- Milky, lamp-like top of a toy turret. Children will turn the turret by it, against 3 mN m of friction.
- It goes on a white ABS spigot, by hand and without glue. Datum: the shoulder round the spigot's foot, 10.8 mm across.
- The spigot is 8.9 mm across and 3 mm high, with a central hole of 7 mm.
- Two opposite lugs, 3 mm wide, measure 9.89 mm across and reach from 1.4 mm to the top, with sloping upper edges.
- A slot 1.2 mm wide and 1.15 mm deep crosses the top at right angles to the lugs.
- The toy's carton leaves 13.9 mm above the shoulder.
- It must not slip round or rattle; 100,000 are needed a year.

The lugs ask for a lip that stretches over them and closes again. A lip like that also has to be pulled off the mould's core: from 9.32 to 9.8 mm is 5 per cent of stretch. Polypropylene takes that where ABS would crack or whiten, and it saves a collapsing core. If the lip's upper face were square to the pull, though, its 0.24 mm step would hook on the core and tear instead of riding over it. So that face slopes at 45°, from 9.32 mm across at 1.01 mm up to 9.8 mm across at 1.25 mm up; it still catches under the lugs. With 45° on the way off against 25° on the way on, the cap takes about twice the force to pull off as to push on. Left without pigment, it has the milky look for nothing.

The lip ends 1.25 mm up, 0.15 mm under the lugs. It goes oval as it passes them. Above it, the 9.8 mm bore is 0.09 mm tight on the lugs, which stops rattle.

A rib 1.05 mm thick drops 1 mm into the spigot's slot. At a radius of 4 mm, 3 mN m is under 1 N, so the rib turns the turret easily.

Outside, the cap is 12.7 mm across and 6.4 mm high, with 40 fine ribs for the fingers. Two stepped recesses and a small dome on top make it look like a lamp.

The part in FreeCAD (millimetres):

```python
"""Turret cap."""

import math
import FreeCAD as App
import Part
from FreeCAD import Vector

RIB = 1.0
DRAFT = 1
RIB_DRAFT = 0.5
EDGE_R = 0.5
FIT = 0.15  # of small running fits, and behind each catch
CAP_D, CAP_H, CAP_RIBS, CAP_RIB_DEPTH = 12.7, 6.4, 40, 0.35
CAP_BORE, CAP_BORE_L, SPIGOT_L = 9.8, 4.4, 3.0
SPIGOT_D = 8.9
SPIGOT_NECK_L = 1.4
CAP_LIP_D, CAP_KEY_DEPTH = 9.32, 1.0  # the cap's lip goes oval to snap over the spigot's two lugs, and a rib keys it
CAP_STEPS, CAP_DOME_D = [(9.7, 0.4), (7.3, 0.8)], 4.4  # diameter and depth of each recess


def tan(degrees):
    return math.tan(math.radians(degrees))


def polar(radius, degrees):
    return radius * math.cos(math.radians(degrees)), radius * math.sin(math.radians(degrees))


def plan(points, z=0.0):
    """A level outline at height z."""
    corners = [Vector(x, y, z) for x, y in points]
    return Part.makePolygon(corners + corners[:1])


def profile(points):
    """An outline on the upright XZ plane."""
    corners = [Vector(x, 0, z) for x, z in points]
    return Part.Face(Part.makePolygon(corners + corners[:1]))


def post(tip_d, foot_z, tip_z, angle=RIB_DRAFT):
    """A round boss or cored hole that narrows from its foot to its tip."""
    height = abs(tip_z - foot_z)
    radii = (tip_d / 2 + height * tan(angle), tip_d / 2)
    return Part.makeCone(*(radii if tip_z > foot_z else radii[::-1]), height, Vector(0, 0, min(foot_z, tip_z)))


def make_turret_cap():
    def ribs(z):
        radius = CAP_D / 2 - z * tan(DRAFT)
        return plan([polar(radius - CAP_RIB_DEPTH * low, (rib + part) * 360 / CAP_RIBS) for rib in range(CAP_RIBS) for part, low in ((-0.15, 0), (0.15, 0), (0.5, 1))], z)

    floor_z = CAP_H - CAP_STEPS[-1][1]
    cap = Part.makeLoft([ribs(0), ribs(CAP_H)], True, True)
    for d, depth in CAP_STEPS:
        cap = cap.cut(post(d - 0.3, CAP_H, CAP_H - depth, angle=20))
    dome_r = (CAP_DOME_D**2 / 4 + EDGE_R**2) / (2 * EDGE_R)
    base_angle = math.degrees(math.asin((dome_r - EDGE_R) / dome_r))
    dome = Part.makeSphere(dome_r, Vector(0, 0, floor_z + EDGE_R - dome_r), Vector(0, 0, 1), base_angle, 90, 360)
    cap = cap.fuse(dome)
    # the bore with its lip, which slopes at 45 degrees on top to ride off the mould's core, and the rib across it
    bore_r, lip_r, catch_z = CAP_BORE / 2, CAP_LIP_D / 2, SPIGOT_NECK_L - FIT
    room = [(0, 0), (bore_r, 0), (lip_r, EDGE_R), (lip_r, catch_z - (bore_r - lip_r)), (bore_r, catch_z), (bore_r, SPIGOT_L), (bore_r - 0.1, CAP_BORE_L), (0, CAP_BORE_L)]
    cap = cap.cut(profile(room).revolve(Vector(0, 0, 0), Vector(0, 0, 1), 360))
    height = CAP_BORE_L - (SPIGOT_L - CAP_KEY_DEPTH)
    x, y, inset = (RIB + 0.05) / 2, SPIGOT_D / 2, height * tan(RIB_DRAFT)
    # the wedge narrows along its y, which is then turned to point down
    key = Part.makeWedge(-x, 0, -y, -y + inset, -x + inset, x, height, y, y - inset, x - inset)
    key.rotate(Vector(0, 0, 0), Vector(1, 0, 0), -90)
    key.translate(Vector(0, 0, CAP_BORE_L))
    return cap.fuse(key).removeSplitter()


result = make_turret_cap()
Part.show(result)
```
